Design the hub of a driven roller for a machinery skate, 1,200 a year. A polyurethane tread, 12 mm thick, 130 across and 120 wide, is cast onto it. It sits on a 45 mm axle with a 14 x 9 x 110 key that stands 3.5 out of the shaft. The roller carries 49 kN, is driven with up to 980 N m, and in turns is dragged sideways with 33 kN either way. Outward, it pushes on an axle collar, 52 across and 4 thick, that begins at the tread's end. Inward, it runs against a bronze ring of 46.4 bore and 72 outside, pierced by six 6 mm grease holes, 5 mm beyond the tread's other end, with 0.4 of play. At both ends a V-ring seal needs a 72 mm seat. A fixed boss of 66 mm reaches inside the outer one.

Everything here is round except the keyway, so it is turned from C45 and broached. The body is 106 mm across, which the tread's thickness leaves of 130.

A hub of 72 mm stands out 4.6 at each end and seats the seals. The inner one is also the running face: 33 kN on the bronze ring is about 16 MPa. The outer hub is hollowed to 68 mm, so the axle's collar lies inside it and the fixed boss clears by 1 mm all round.

Side drag tries to strip the tread. The surface is knurled and primed for the bond, and eight grooves, 5 wide and 2.5 deep, back it up: if the bond let go, their flanks would press on the tread with about 5 MPa.

The keyway is 3.8 deep and runs right through, as a broach needs. At 980 N m the key presses on its flank with about 150 MPa.

The model, in CadQuery:

```python
"""Roller core."""

import cadquery as cq

BEARING_X = 213
ROLLER_D, ROLLER_L, ROLLER_X = 130, 120, 232
TREAD_T = 12
CORE_D = ROLLER_D - 2 * TREAD_T
CORE_GROOVES, CORE_GROOVE_PITCH, CORE_GROOVE_W, CORE_GROOVE_DEEP = 8, 14, 5, 2.5  # they key the tread against side drag
ROLLER_SEAT = 45
BEARING_W = 22
HUB_D = 72
THRUST_T = 3
THRUST_PLAY = 0.4
THRUST_GAP = THRUST_T + THRUST_PLAY
HUB_L = ROLLER_X - BEARING_X - BEARING_W / 2 - THRUST_GAP
SEAT_BOSS = 66
BOSS_GAP = 1
ROLLER_KEY = (14, 9, 110, 5.5, 3.8)  # DIN 6885: wide, high, long, in shaft, in hub
CHAMFER = 0.5  # lead-in of the bore, and on the outer edges of hubs and body


CORE_END = [(HUB_D / 2 - CHAMFER, -HUB_L), (HUB_D / 2, CHAMFER - HUB_L), (HUB_D / 2, 0), (CORE_D / 2 - CHAMFER, 0), (CORE_D / 2, CHAMFER)]
CORE_BORE = [(SEAT_BOSS / 2 + BOSS_GAP, ROLLER_L + HUB_L), (SEAT_BOSS / 2 + BOSS_GAP, ROLLER_L), (ROLLER_SEAT / 2 + CHAMFER, ROLLER_L),
             (ROLLER_SEAT / 2, ROLLER_L - CHAMFER), (ROLLER_SEAT / 2, CHAMFER - HUB_L), (ROLLER_SEAT / 2 + CHAMFER, -HUB_L)]
CORE_GROOVE_ZS = [ROLLER_L / 2 + (k - (CORE_GROOVES - 1) / 2) * CORE_GROOVE_PITCH for k in range(CORE_GROOVES)]


core_grooves = (
    cq.Workplane("XZ")
    .pushPoints([((CORE_D - CORE_GROOVE_DEEP) / 2, z) for z in CORE_GROOVE_ZS])
    .rect(CORE_GROOVE_DEEP, CORE_GROOVE_W)
    .revolve(360, (0, 0, 0), (0, 1, 0))
)

keyway = (
    cq.Workplane("XY", origin=(0, 0, -HUB_L))
    .box(ROLLER_SEAT / 2 + ROLLER_KEY[4], ROLLER_KEY[0], ROLLER_L + 2 * HUB_L, centered=(False, True, False))
)

# grooved, knurled and primed under the tread; the axle's collar lies in its outer hub
core = (
    cq.Workplane("XZ")
    .polyline([*CORE_END, *((r, ROLLER_L - z) for r, z in reversed(CORE_END)), *CORE_BORE])
    .close()
    .revolve(360, (0, 0, 0), (0, 1, 0))
    .cut(core_grooves)
    .cut(keyway)
)

result = core
```
